Two of these hold and cool the shoulder motors in each robot arm, so 200 a year. Depths run back from the gear housing's face. The gear's 85 mm ring stands in by 3 mm, followed by sixteen M4 screw heads, 4 mm high, on a 75 mm circle. Round the motor shaft lie a 50 × 4 mm grease seal and, at 9 to 15 mm, a 50 × 6 mm ball bearing. The stator is 85 mm across, at 19 to 32 mm; its windings, 80.6 mm across, stick out 5.5 mm at both ends, and its leads leave rearward at 0°. The brake bears at 39 mm. Four M4 screws on a 93 mm circle from 45° tie everything together. A lamp lead passes outside at −64°. The link's metal rim, bored 102 mm and 12 mm deep, centres the module and takes its heat. The motor gives 1.4 N m continuously.

Heat decides the material: 6061-T6, turned from thick tube. The stator is bonded in an 85.05 mm bore, so only a thin film of adhesive lies in the heat's way.

Outside, only the front land is 101.9 mm, to fit the link's rim. The rest is 100.9 mm and slides in freely, with a taper leading up to the land.

One wall separates gear and motor. It holds the seal in front and the bearing behind, in a 50.02 mm seat for retaining compound. Ring grooves on either side clear the screw heads by 0.5 mm and the windings by 1 mm endwise, and leave 5 mm of wall between them.

The tie screws run through the 7.9 mm thick barrel. A 9 mm slot at the rear lets the leads out and sets the stator's angle, and a flute 3.5 mm deep takes the lamp lead.

CAD program (FreeCAD, mm):

```python
"""Motor housing 25. z runs forward, toward the gear. The gear housing's face, from which depths run back, lies at z = -9.
Angles run anticlockwise as seen from the gear."""

import math
import FreeCAD as App
import Part
from FreeCAD import Vector

ring_w = 25
band = 3.5
socket_t = 12
screw = 4
body_d = 101
tie_pcd = 93
input_seal_d = 50
spline_z = -2
spline_d = 85
spline_w = 10
spline_pcd = 75
main_d = 50  # motor bearing
main_w = 6
stator_d = 85  # motor
stack = 13
winding = 5.5
stator_bore = 63
stator_rim = 2.2

TIE_SCREWS = 4
TIE_TURN = 45
LED_LEAD_TURN = -64
LEAD_SLOT = 9
LEAD_FLUTE_D = 12
LEAD_FLUTE_DEPTH = 3.5
SEAL_W = 4
PILOT = 1.5
ROTOR_OVERHANG = 2
EDGE = 0.5
MOUTH_EDGE = 0.3
SLIDE = 0.1
BONDED = 0.02
SCREW_CLEARANCE = 4.5
SCREW_HEAD = 7

# places along the axis
end = ring_w / 2  # the shells end at +end and -end
mount_z = band - end
socket_d = body_d + 1  # board, brake and tie screws pass through it freely
spline_back = spline_z - spline_w
wall_z = spline_back - 0.5
main_top = wall_z - SEAL_W - 1.5
main_z = main_top - main_w
rotor_top = main_z - 2
stack_top = rotor_top - ROTOR_OVERHANG
stack_z = stack_top - stack
winding_d = stator_d - 2 * stator_rim
back_z = stack_z - winding - 1.5

# grooves in the motor housing's wall: inner diameter, outer diameter, floor
head_groove = (spline_pcd - SCREW_HEAD - 0.8, spline_d - 0.2, spline_back - screw - 0.5)
winding_groove = (stator_bore + 1, winding_d + 1.2, stack_top + winding + 1)


def polar(radius, degrees, z=0):
    return Vector(radius * math.cos(math.radians(degrees)), radius * math.sin(math.radians(degrees)), z)


def turned(outline):
    """A solid revolved from an outline of (diameter, z)."""
    points = [Vector(d / 2, 0, z) for d, z in outline]
    face = Part.Face(Part.makePolygon(points + points[:1]))
    return face.revolve(Vector(0, 0, 0), Vector(0, 0, 1), 360)


outer, bore = body_d - SLIDE, stator_d + 0.05
lip, seat = main_d - 2.5, main_d + BONDED
pilot, land = socket_d - SLIDE, mount_z - socket_t

outside = turned([
    (0, back_z),
    (outer - 2 * EDGE, back_z), (outer, back_z + EDGE),
    (outer, land), (pilot, land + PILOT),
    (pilot, mount_z - MOUTH_EDGE), (pilot - 2 * MOUTH_EDGE, mount_z),
    (0, mount_z),
])
# the seam lies in the way for the LED strip's lead
outside.rotate(Vector(0, 0, 0), Vector(0, 0, 1), LED_LEAD_TURN)

inside = turned([
    (0, back_z),
    (bore + 2 * EDGE, back_z), (bore, back_z + EDGE),
    (bore, stack_top), (winding_groove[1], stack_top),
    (winding_groove[1], winding_groove[2]), (winding_groove[0], winding_groove[2]),
    (winding_groove[0], main_z),
    (seat + 2 * MOUTH_EDGE, main_z), (seat, main_z + MOUTH_EDGE),
    (seat, main_top), (lip, main_top),
    (lip, wall_z - SEAL_W), (input_seal_d, wall_z - SEAL_W),
    (input_seal_d, wall_z - MOUTH_EDGE), (input_seal_d + 2 * MOUTH_EDGE, wall_z),
    (head_groove[0], wall_z), (head_groove[0], head_groove[2]),
    (head_groove[1], head_groove[2]), (head_groove[1], wall_z),
    (spline_d, wall_z),
    (spline_d, mount_z - MOUTH_EDGE), (spline_d + 2 * MOUTH_EDGE, mount_z),
    (0, mount_z),
])
housing = outside.cut(inside)

# tie screws
for k in range(TIE_SCREWS):
    place = polar(tie_pcd / 2, TIE_TURN + 360 * k / TIE_SCREWS, back_z - 1)
    housing = housing.cut(Part.makeCylinder(SCREW_CLEARANCE / 2, mount_z - back_z + 2, place))

# slot for the motor's leads, which also clocks the stator
slot = Part.makeBox(body_d / 2, LEAD_SLOT, stack_z - back_z + 1, Vector(body_d / 4, -LEAD_SLOT / 2, back_z - 1))
housing = housing.cut(slot)

# way for the LED strip's lead
lead_flute = polar((body_d + LEAD_FLUTE_D) / 2 - LEAD_FLUTE_DEPTH, LED_LEAD_TURN, back_z - 1)
housing = housing.cut(Part.makeCylinder(LEAD_FLUTE_D / 2, 1 - back_z, lead_flute))

result = housing
Part.show(result)
```
